Two round pods carry the pitch bearings of a drone's camera. Their outer ends are open and need a lid against dust and fingers.
- Datum: the pod's end face is z 0, outward is +z, centred on the pod.
- Pod: 14.4 mm outside, bore 12.16 mm.
- In one pod a motor 12 mm across ends at z −0.7; it must not be touched. The other pod has more room. The same lid should fit both.
- It is seen from both sides of the craft, and nobody needs to open it again.
- Quantity: 120,000 a year.

Since it stays shut for good, it needs no screws or clips: a black ABS moulding, glued in.

A spigot 12 mm across centres it in the bore with 0.08 mm a side. It is only 0.6 mm deep, because the motor begins at 0.7. I make it a ring, open to 10 mm inside, so that the lid stays about 1 mm thick over most of its area.

The flange is 14.1 mm across, slightly less than the pod, so a small error in centring does not leave an edge standing out. Its rim tapers by 15°. A raised disc 6 mm across marks the centre, and a recess 4 mm across and 0.5 deep behind it keeps the middle at 1.2 mm, which limits sinking on the visible face. The mould parts at the flange's inner face.

The part in FreeCAD (millimetres):

```python
"""Pod cap."""

import FreeCAD as App
import Part
from FreeCAD import Vector
from math import radians, tan

POD_D = 14.4
POD_BORE = 12


def peg(d, start, end, draft):
    """A round boss or hole, d across at start."""
    length = abs(end - start)
    direction = Vector(0, 0, 1 if end > start else -1)
    return Part.makeCone(d / 2, d / 2 - length * tan(radians(draft)), length, Vector(0, 0, start), direction)


def make_pod_cap():
    """Built on the pod's end face, outward along z."""
    cap = peg(POD_D - 0.3, 0, 1, draft=15)
    cap = cap.multiFuse([peg(6, 1, 1.7, draft=8), peg(POD_BORE, 0, -0.6, draft=2)])
    cap = cap.cut(peg(POD_BORE - 2, -0.6, 0, draft=10))
    cap = cap.cut(peg(4, 0, 0.5, draft=10))
    return cap.removeSplitter()


result = make_pod_cap()
Part.show(result)
```
